The load deck of a sorting robot rests on four posts and must lift off for service; at each post this piece ties the deck's beam down. Measured from the post's centre line, the beam is a 30 mm square steel tube lying along that line on the post's 10 mm thick top plate, which is 37 mm wide, reaches 50 mm outward and has an M10 thread 35 mm out, worked with a spanner from the side. Dowels elsewhere locate the deck, the posts' positions vary by up to 1 mm from welding, and a hard stop at 2 m/s² pushes the loaded deck, about 150 kg, with 300 N, shared by four; a load at the far corner may lift one post's joint with 170 N. That makes 2000 a year.

Here a small flat lug is enough: it lies on the post's plate and is welded to the side of the beam. It is laser cut from S235, like the tube it joins, and coated with the deck frame.

The lug starts at the beam's face, 15 mm out, and ends level with the plate at 50 mm. It has the plate's 37 mm width, and its two outer corners are rounded to 4.5 mm.

The hole is 12 mm for an M10 bolt. That 1 mm all round takes up the welding error, while the dowels do the locating. A 20 mm washer on it stays 10 mm clear of the beam, so the spanner fits.

At 8 mm thick, with a 2 mm washer, a standard M10 × 20 bolt reaches exactly through the plate's 10 mm of thread. A lift of 170 N bends it to only 9 N/mm² (170 N × 20 mm on a 37 × 8 mm section), and the 75 N share of a hard stop is small too.

The model, in build123d:

```python
"""Deck ear."""

from build123d import *

POST = 40
POST_WALL = 3
CAP_REACH = 50
DECK_BOLT = 35
TUBE = 30
DECK_EAR_T = 8

with BuildPart() as ear:
    with BuildSketch() as outline:
        with Locations((0, TUBE / 2)):
            Rectangle(POST - POST_WALL, CAP_REACH - TUBE / 2, align=(Align.CENTER, Align.MIN))
        fillet(outline.vertices().group_by(Axis.Y)[-1], 1.5 * POST_WALL)
        with Locations((0, DECK_BOLT)):
            Circle(12 / 2, mode=Mode.SUBTRACT)
    extrude(amount=DECK_EAR_T)

result = ear.part
```
